Two of these parts stand side by side on a turntable and carry a subsea camera boom. Take the datum on the turning axis, at the top of the turntable's base plate; x points along the boom.

- The base is an aluminium disc, 170 mm across; the pair stands on it with their middles at y = ±41.
- Shoulder pin, 20 mm, for the arm: x = 0, 166 mm up.
- Heel pin, 20 mm, for two parallel links and the lifting cylinder: x = 45, 61 mm up.
- Moving parts leave the room from 34.3 to 47.7 mm off the middle plane, and they must not rub.
- The cylinder pushes with 8 kN, shared by the pair; the shoulder pin takes about as much.
- Both pins must be square to the boom across the pair.
- Seawater; the pins are stainless steel.
- Eight a year.

There are 13.4 mm between the moving parts, so a 12 mm plate leaves 0.7 mm on each side. It is laser-cut from 5052-H32, which welds to the base and stands up to seawater.

Each plate takes half the cylinder's 8 kN. On a 20 mm pin that is 4000 / (20 x 12) = 17 MPa, low enough for the pins to sit directly in the aluminium, as they don't turn here. In seawater bare aluminium corrodes round stainless steel, so the pins go in with anti-corrosion paste. Both holes are reamed in line through the pair after welding, because the weld's heat would pull finished holes out of line. Cut at the full 20 mm, they would leave nothing to ream, so the laser cuts them at 18 mm, as the model shows. The 1 mm left all round is then bored in line and reamed to size.

The outline follows the load. The foot is 130 mm long, from x = -60 to 70, which spreads the boom's moment and still lies on the disc. From there the plate leans forward round the heel pin and narrows to the shoulder. About 34 mm of metal stays between each pin's centre and the nearest edge. The upper corners are rounded to 28 and 30 mm, so the swinging arm and hoses meet no sharp points.

The model, in FreeCAD:

```python
"""Turret cheek, drawn flat: x along the boom from the turning axis, y up, z across the boom from the plate's middle.
The top of the base plate, the brief's datum, is at y = 222."""

import FreeCAD as App
import Part
from FreeCAD import Vector

PLATE = 12
SLEW_H = 198
SLEW_FLANGE = 12
SHOULDER_Z = 388
PARALLEL = (45, -105)
PIN_D = 20
PILOT_D = PIN_D - 2  # as laser-cut; bored in line and reamed to PIN_D after welding


def outline(*points, thickness):
    """A polygon plate about z = 0; a corner is (x, y) or (x, y, radius)."""
    corners = [Vector(p[0], p[1], -thickness / 2) for p in points]
    plate = Part.Face(Part.makePolygon(corners + corners[:1])).extrude(Vector(0, 0, thickness))
    for p in points:
        if len(p) > 2:
            middle = Vector(p[0], p[1], 0)
            edges = [e for e in plate.Edges if e.CenterOfMass.distanceToPoint(middle) < 0.001]
            plate = plate.makeFillet(p[2], edges)
    return plate


TURRET_Z = SLEW_H + SLEW_FLANGE
SHOULDER = Vector(0, 0, SHOULDER_Z)
HEEL = SHOULDER + Vector(PARALLEL[0], 0, PARALLEL[1])


def pivots(points, diameter, thickness):
    return [Part.makeCylinder(diameter / 2, thickness, Vector(x, y, -thickness / 2)) for x, y in points]


foot = TURRET_Z + PLATE
part = outline(
    (-60, foot),
    (70, foot),
    (HEEL.x + 38, HEEL.z + 15, 30),
    (26, SHOULDER_Z + 34, 28),
    (-32, SHOULDER_Z + 34, 28),
    thickness=PLATE,
)
part = part.cut(pivots([(0, SHOULDER_Z), (HEEL.x, HEEL.z)], PILOT_D, PLATE))

result = part
Part.show(result)
```
